Design the removable front of an outdoor electrical cabinet; five a year. It must keep rain out and come off only with a tool.

The cabinet's mouth is 600 mm wide and 450 mm high. A foam strip, 10 mm wide and 6 mm thick, runs round the rim and seals when squeezed to 4 mm. On each upright side wall are two M4 threads, 160 mm above and below the middle and 10 mm behind the rim. Spacers 0.8 mm thick lie on the walls there.

A touch panel sits in the centre. It needs an opening 170 mm wide and 112 mm high, and four M4 studs pass at ±93 mm across and ±50 mm up. Its bezel is 200 x 130 mm and comes with a gasket that seals it to the sheet.

The machine shakes on rough ground. Nothing limits the room in front.

A shallow tray that slips over the mouth sheds rain better than a flat plate, because its lip covers the joint. I fold it from 1.5 mm DC01 sheet, laser-cut, and powder coat it.

With 0.8 mm of play and the sheet's thickness on each side, it measures 604.6 x 454.6 mm. The lip is 23.5 mm deep over all. Less the sheet and 4 mm of foam, it overlaps the cabinet by 18 mm.

Four 4.5 mm holes in the upright lips lie 15.5 mm behind the front face: 1.5 mm of sheet, 4 mm of foam and 10 mm to the threads. Screws from the side therefore set how far the foam is squeezed, and tightening them harder doesn't crush it. They also stand in for hinges and a lock.

The panel's opening has 2 mm corners, with four 4.5 mm holes round it. The folded lips stiffen the edges. At the corners they nearly meet, and the foam seals inside them.

The part in CadQuery (millimetres):

```python
"""Cabinet door. It lies on its face: the origin is the middle of the front, y runs along the height, and the lips rise toward +z.
DOOR_FACE and the screws' 166 are measured from the back of the cabinet, which is 176 deep."""

from math import sqrt
import cadquery as cq

CLEAR = {3: 3.4, 4: 4.5, 5: 5.5, 6: 6.6, 8: 9, 10: 11, 12: 13.5}  # ISO 273 medium
EDGE_BREAK = 0.3  # sheets and plates too long for the tumbler have their cut edges brushed by hand before the coat

CABINET = (600, 450, 176)
CABINET_T = 1.5
DOOR_LIP = 22
DOOR_GAP = 0.8
DOOR_SCREWS = (160, 166)
SEAL_GAP = 4
DOOR_FACE = CABINET[2] + SEAL_GAP + CABINET_T
SCREEN_CUT_OUT = (170, 112)
SCREEN_STUDS = (93, 50)


def fold(out, along, t):
    """The bend between the floor and the wall on the +x side, with the edges of its ends broken."""
    x, s = out / 2 - 2 * t, sqrt(0.5)
    return (
        cq.Workplane("XZ", origin=(0, along / 2 - 2 * t, 0))
        .moveTo(x, 0)
        .threePointArc((x + 2 * t * s, 2 * t * (1 - s)), (x + 2 * t, 2 * t))
        .lineTo(x + t, 2 * t)
        .threePointArc((x + t * s, 2 * t - t * s), (x, t))
        .close()
        .extrude(along - 4 * t)
        .edges("%CIRCLE")
        .chamfer(EDGE_BREAK)
    )


def leaf(out, along, high, t):
    """The flat wall above the bend; its lower edges are broken only where it reaches past the bend."""
    foot = cq.Workplane().box(t, along - 4 * t, t, centered=(False, True, False))
    return (
        cq.Workplane()
        .box(t, along - 2 * t - 0.6, high - 2 * t, centered=(False, True, False))
        .faces("|X")
        .edges()
        .chamfer(EDGE_BREAK)
        .union(foot)
        .translate((out / 2 - t, 0, 2 * t))
    )


def tray(floor, length, width, high, t):
    """A floor with four walls folded up (toward +x, +y, -x, -y), their corners nearly closed."""
    for angle in (0, 90, 180, 270):
        out, along = (length, width) if angle % 180 == 0 else (width, length)
        wall = fold(out, along, t).union(leaf(out, along, high, t))
        floor = floor.union(wall.rotate((0, 0, 0), (0, 0, 1), angle))
    return floor


long, high = (size + 2 * (CABINET_T + DOOR_GAP) for size in CABINET[:2])

window = cq.Workplane().rect(*SCREEN_CUT_OUT).extrude(CABINET_T).edges("|Z").fillet(2)
floor = (
    cq.Workplane()
    .rect(long - 4 * CABINET_T, high - 4 * CABINET_T)
    .extrude(CABINET_T)
    .cut(window)
    .faces("|Z")
    .edges(cq.selectors.BoxSelector((-90, -60, -1), (90, 60, CABINET_T + 1)))
    .chamfer(EDGE_BREAK)
)

studs = (
    cq.Workplane()
    .rarray(2 * SCREEN_STUDS[0], 2 * SCREEN_STUDS[1], 2, 2)
    .circle(CLEAR[4] / 2)
    .extrude(CABINET_T)
)
screws = (
    cq.Workplane("YZ", origin=(-long / 2, 0, 0))
    .pushPoints([(y, DOOR_FACE - DOOR_SCREWS[1]) for y in (-DOOR_SCREWS[0], DOOR_SCREWS[0])])
    .circle(CLEAR[4] / 2)
    .extrude(long)
)

door = tray(floor, long, high, DOOR_LIP + CABINET_T, CABINET_T).cut(studs).cut(screws)

result = door
```
